The tilt bracket of a felling head has two legs and two horizontal plates. This part ties them together.

- Datum: top face of the lower plate, on the bracket's centre line.
- Upper plate: its underside is 119 mm above the datum.
- Legs: inner faces 146 mm to the left and right.
- All four are welded steel plates.
- Two hydraulic hoses of 11 mm outside diameter cross this part about 32 mm above the datum and rise behind it. As their cylinder works, they travel between 21 mm left and 85 mm right of the centre line. They must not chafe.
- The bracket carries 6.5 kN hanging from it, and 1.2 kNm of twist about the vertical.
- Outdoors, with chips and bark. 80 a year.

Twist is what the legs resist worst on their own. A wall that fills the whole opening, 292 × 119 mm, can be welded to both legs and both plates, so the four act as a box. It is 15 mm S355, laser cut.

The hoses need a window. With half their thickness added, they sweep from 26.5 mm left to 90.5 mm right. The window runs from 40 mm left to 110 mm right, which leaves room for a rubber edge lining and some slack on each side. It is 48 mm high, from 15.5 to 63.5 mm above the lower plate, with more room above the hoses than below because they rise behind the wall.

Its 20 mm corners avoid sharp notches and let the lining follow the edge. Above the window 55 mm of plate remain and carry most of the tie. The strip below is backed by the weld to the lower plate.

CAD program (CadQuery, mm):

```python
"""Bracket wall, drawn flat: x to the right, y up from the datum, z through its thickness.

In the sizes' names Y is sideways, and Z is the height above the bracket's tilt axis, which lies 236 mm below the datum.
"""

import cadquery as cq

WALL_T = 15
FRAME_T = 12
LEG_Y = 146
ROOF_Z = 355
SHELF_Z = 224
TIE_WINDOW = (150, 48)
TIE_WINDOW_Y = 35
ACC_CYL_Z = 267.5


def tie_window():
    return (
        cq.Workplane("XY")
        .center(TIE_WINDOW_Y, ACC_CYL_Z - SHELF_Z - FRAME_T + 8)
        .rect(*TIE_WINDOW)
        .extrude(WALL_T)
        .edges("|Z")
        .fillet(20)
    )


high = ROOF_Z - SHELF_Z - FRAME_T
wall = (
    cq.Workplane("XY")
    .box(2 * LEG_Y, high, WALL_T, centered=(True, False, False))
    .cut(tie_window())
)

result = wall
```
